- Push rod between a crank and the heel of a robot's foot.
- Two parallel pins, 8 mm in diameter, 270.5 mm apart.
- Each pin carries a bronze bush, 8 mm inside, 10 mm outside and 8 mm long, to be pressed into the rod.
- Between its collar and its clip each pin leaves 8.15 mm.
- The crank's flat face, 66 mm across, turns 1 mm inside the plane of the collars.
- Load: 1.8 kN push or pull, reversing with each step.
- The rod swings about 60 degrees each way on its pins.
- Dry rooms, some dust.
- 60 a year.

A push of 1.8 kN over 270 mm makes this a column. I choose a flat bar, 11 mm wide and 8 mm thick. On its weaker axis the second moment is 11 x 8³ / 12 = 469 mm⁴, so in 7075 it buckles at about 4.5 kN, 2.5 times the load. Plain stress is only 1,800 / 88 = 20 MPa.

The 8 mm thickness also fits between collar and clip with 0.15 mm to spare, and equals the bush's length. Both faces stay flat, because the crank turns 1 mm away.

The eyes are 18 mm across round 10 mm bores, which leaves 4 mm of wall and 28 MPa across the bore. Radii of 12 mm lead from the eyes into the bar.

One outline and two holes suit milling from 10 mm plate. Both faces are milled too, to 8 mm +0/-0.1, because rolled plate can be a few tenths over its size and the pins leave only 0.15 mm. I avoid the laser, which leaves fine heat cracks in the edge of 7075, since this load reverses with each step. The bores are then drilled and reamed, since the bushes need a true press fit, and each has a 0.5 mm lead-in on one face. A bush that stands proud once it is pressed in is dressed flush, for the same 0.15 mm.

CAD program (FreeCAD, mm):

```python
"""Rod."""

import math
import FreeCAD as App
import Part
from FreeCAD import Vector

SHANK = 360
LEAD_IN = 0.5
MOTOR_AT = (92, -37)
ROD = 8
BUSH_D = 10
ROD_LENGTH = math.hypot(SHANK - MOTOR_AT[0], MOTOR_AT[1])


def outline(length, d, width, r):
    """Two discs joined by a bar; r rounds the corners between them."""
    # centre of the rounding at the first disc, and the ends and middle of its arc
    cx = math.sqrt((d / 2 + r) ** 2 - (width / 2 + r) ** 2)
    cy = width / 2 + r
    k = d / 2 / (d / 2 + r)
    angle = (math.atan2(cy, cx) + math.pi + 1.5 * math.pi) / 2
    on_disc = (cx * k, cy * k)
    middle = (cx + r * math.cos(angle), cy + r * math.sin(angle))
    on_bar = (cx, width / 2)

    def left(p, side):
        return Vector(p[0], side * p[1], 0)

    def right(p, side):
        return Vector(length - p[0], side * p[1], 0)

    edges = [
        Part.Arc(left(on_disc, 1), Vector(-d / 2, 0, 0), left(on_disc, -1)),
        Part.Arc(left(on_disc, -1), left(middle, -1), left(on_bar, -1)),
        Part.LineSegment(left(on_bar, -1), right(on_bar, -1)),
        Part.Arc(right(on_bar, -1), right(middle, -1), right(on_disc, -1)),
        Part.Arc(right(on_disc, -1), Vector(length + d / 2, 0, 0), right(on_disc, 1)),
        Part.Arc(right(on_disc, 1), right(middle, 1), right(on_bar, 1)),
        Part.LineSegment(right(on_bar, 1), left(on_bar, 1)),
        Part.Arc(left(on_bar, 1), left(middle, 1), left(on_disc, 1)),
    ]
    return Part.Face(Part.Wire([e.toShape() for e in edges]))


def seat(place, d, depth, lead=LEAD_IN):
    """A bore with a lead-in."""
    wall = Part.makePolygon([
        Vector(0, 0, 0),
        Vector(d / 2 + lead, 0, 0),
        Vector(d / 2, 0, -lead),
        Vector(d / 2, 0, -depth),
        Vector(0, 0, -depth),
        Vector(0, 0, 0),
    ])
    cutter = Part.Face(wall).revolve(Vector(0, 0, 0), Vector(0, 0, 1), 360)
    return cutter.translated(place)


def make_rod():
    ends = [(0, 0), (ROD_LENGTH, 0)]
    rod = outline(ROD_LENGTH, 18, 11, r=12).extrude(Vector(0, 0, ROD))
    for c in ends:
        rod = rod.cut(seat(Vector(*c, ROD), BUSH_D, ROD))
    return rod


result = make_rod()
Part.show(result)
```
